- Compound gear that passes torque to a servo's output gear. It turns freely on a fixed, greased 1.5 mm steel pin at up to 170 rpm.
- Datum: its underside on the pin's axis, z up.
- Output gear, 10.75 away: 32 teeth, module 0.5, 25°, shift -0.3, addendum 0.9, z 0 to 4.8; 44 N at stall. Its 7 mm collar continues upward.
- Driving pinion, 8.7 away on the other side: 10 teeth, module 0.4, 25°, shift +0.3, addendum 0.95, up to z 8.2; 20 N. Reduction 3.3:1. A neck of 2.6 radius under its teeth ends at z 4.8.
- Other parts stand at z -0.05 and z 8.35, and beside it at radius 7.4.
- 100,000 a year; 0 to 40 °C outside the case.

Two meshes at different heights call for two sets of teeth on one bore. Acetal runs well on greased steel, and moulding both sets and the bore in one mould half keeps them concentric.

The lower pinion has 11 teeth of module 0.5 and is 5.1 mm high, so it covers the output gear's full face. It keeps 1.6 mm of material between root and bore for the 44 N. The wheel above has 33 teeth of module 0.4, is 13.9 mm across and clears the output's collar by 0.29 mm. Its face is 3.1 mm, from z 5.1 up, which leaves 0.3 mm over both the output gear and the driving pinion's neck.

A solid wheel would be thick and sink as it cools. I hollow it from above to a 1.5 mm web between hub and rim. Three gates on the rim fill it evenly and break off in wells 0.25 mm deep. The 1.53 mm bore leaves 0.03 mm of play.

The part in build123d (millimetres):

```python
"""Third gear."""

from collections import namedtuple
from functools import cache
from math import acos, cos, pi, radians, sin, tan
from build123d import *

wall_draft = 0.5
boss_draft = 1
inside_r = 0.4
lead_in = 0.3
Stage = namedtuple("Stage", "module pinion wheel pinion_shift wheel_shift pressure_angle addendum pinion_thin wheel_thin")
stage_3 = Stage(0.4, 10, 33, 0.3, -0.05, 25, 0.95, 0.04, 0.05)  # its shifts widen its centres from 8.6 to 8.7; contact ratio 1.24
stage_4 = Stage(0.5, 11, 32, 0.3, -0.3, 25, 0.9, 0.08, 0)  # short, steep teeth bear a stall; contact ratio 1.22
flank_depth = 0.82  # share of the addendum below which the flanks run into a fully rounded root
gear_gap = 0.3
output_face = 4.8
third_face = 3.1
third_h = output_face + gear_gap + third_face
third_hub_d, third_rim_d, third_web = 4, 8.6, 1.5
pin_d = 1.5
pin_bore = 1.53
well_d, well_deep = 1.4, 0.25  # each gear's three gates break off in wells
third_gate_r = 5.2
ON = (Align.CENTER, Align.CENTER, Align.MIN)


def level(z):
    return Plane.XY.offset(z)


def polar(r, angle):
    return (r * cos(angle), r * sin(angle))


def post(r, z0, z1, taper=wall_draft):
    """A round boss or core pin of radius r at z0, slimmer toward z1."""
    end_r = r - abs(z1 - z0) * tan(radians(taper))
    with BuildPart() as pin:
        with BuildSketch(Plane.XZ):
            Polygon((0, z0), (r, z0), (end_r, z1), (0, z1), align=None)
        revolve()
    return pin.part


def drafted(plan, height, taper=wall_draft):
    """A level sketch drawn up (or down, if height is negative), its walls leaning in on the way."""
    neutral = Plane((0, 0, plan.faces()[0].center().Z), z_dir=(0, 0, height))
    with BuildPart() as prism:
        extrude(plan, amount=height, dir=(0, 0, 1))
    with BuildPart() as leaning:
        for solid in prism.solids():
            add(solid.draft(solid.faces().filter_by(lambda f: abs(f.normal_at().Z) < 0.5), neutral, taper))
    return leaning.part


def mouth(r, z, way, size=lead_in):
    """The lead-in of a hole that runs up (1) or down (-1) from z."""
    return post(r + size, z, z + way * (size + 0.05), 45)


def circles_at(part, z, least_r):
    """A part's full circles at height z that are wider than least_r."""
    return part.edges().filter_by(GeomType.CIRCLE).filter_by(lambda e: e.is_closed and abs(e.arc_center.Z - z) < 0.01 and e.radius > least_r)


def teeth(stage, count, shift, thin, phase, z):
    """An involute spur gear's section, each root one arc that runs smoothly into both flanks; one tooth points along phase."""
    alpha, pitch_r, gap = radians(stage.pressure_angle), stage.module * count / 2, pi / count
    base_r, tip_r = pitch_r * cos(alpha), pitch_r + stage.module * (shift + stage.addendum)
    form_r = pitch_r + stage.module * (shift - flank_depth * stage.addendum)
    start_r = max(base_r, form_r)

    def half(r):
        roll = acos(min(base_r / r, 1))
        return (pi / 2 + 2 * shift * tan(alpha) - thin) / count + tan(alpha) - alpha - tan(roll) + roll

    opening = gap - half(start_r)
    lean = opening + acos(base_r / start_r)
    root_r = form_r * (cos(opening) - sin(opening) * (1 - sin(lean)) / cos(lean))
    flank = [start_r, start_r + 0.4 * (tip_r - start_r), tip_r]
    with BuildSketch(level(z)) as section:
        with BuildLine():
            for k in range(count):
                at = radians(phase) + 2 * gap * k
                for side in (-1, 1):
                    ThreePointArc([polar(r, at + side * half(r)) for r in flank])
                    if start_r > form_r:
                        Line(polar(form_r, at + side * half(start_r)), polar(start_r, at + side * half(start_r)))
                ThreePointArc([polar(tip_r, at + s * half(tip_r)) for s in (-1, 0, 1)])
                ThreePointArc([polar(form_r if s else root_r, at + gap + s * opening) for s in (-1, 0, 1)])
        make_face()
    return section.sketch


def pinion(stage, toward, z=0):
    return teeth(stage, stage.pinion, stage.pinion_shift, stage.pinion_thin, toward, z)


def wheel(stage, toward, z=0):
    return teeth(stage, stage.wheel, stage.wheel_shift, stage.wheel_thin, toward + 180 / stage.wheel, z)


def gate_wells(r, z, way):
    """Three shallow wells in a gear's face at z, sunk upward (1) or downward (-1)."""
    with BuildPart() as wells:
        with PolarLocations(r, 3):
            add(post(well_d / 2, z, z + way * well_deep, 20))
    return wells.part


@cache
def make_third_gear():
    with BuildPart() as gear:
        extrude(pinion(stage_4, 90), amount=third_h - third_face)
        extrude(wheel(stage_3, -90, third_h - third_face), amount=third_face)
        with BuildSketch(level(third_h), mode=Mode.PRIVATE) as plan:
            Circle(third_rim_d / 2)
            Circle(third_hub_d / 2, mode=Mode.SUBTRACT)
        add(drafted(plan.sketch, third_web - third_face, boss_draft), mode=Mode.SUBTRACT)
        fillet(circles_at(gear, third_h - third_face + third_web, pin_d), inside_r)
        Cylinder(pin_bore / 2, third_h, align=ON, mode=Mode.SUBTRACT)
        add(mouth(pin_bore / 2, 0, 1, 0.2), mode=Mode.SUBTRACT)
        add(gate_wells(third_gate_r, third_h, -1), mode=Mode.SUBTRACT)
    return gear.part


result = make_third_gear()
```
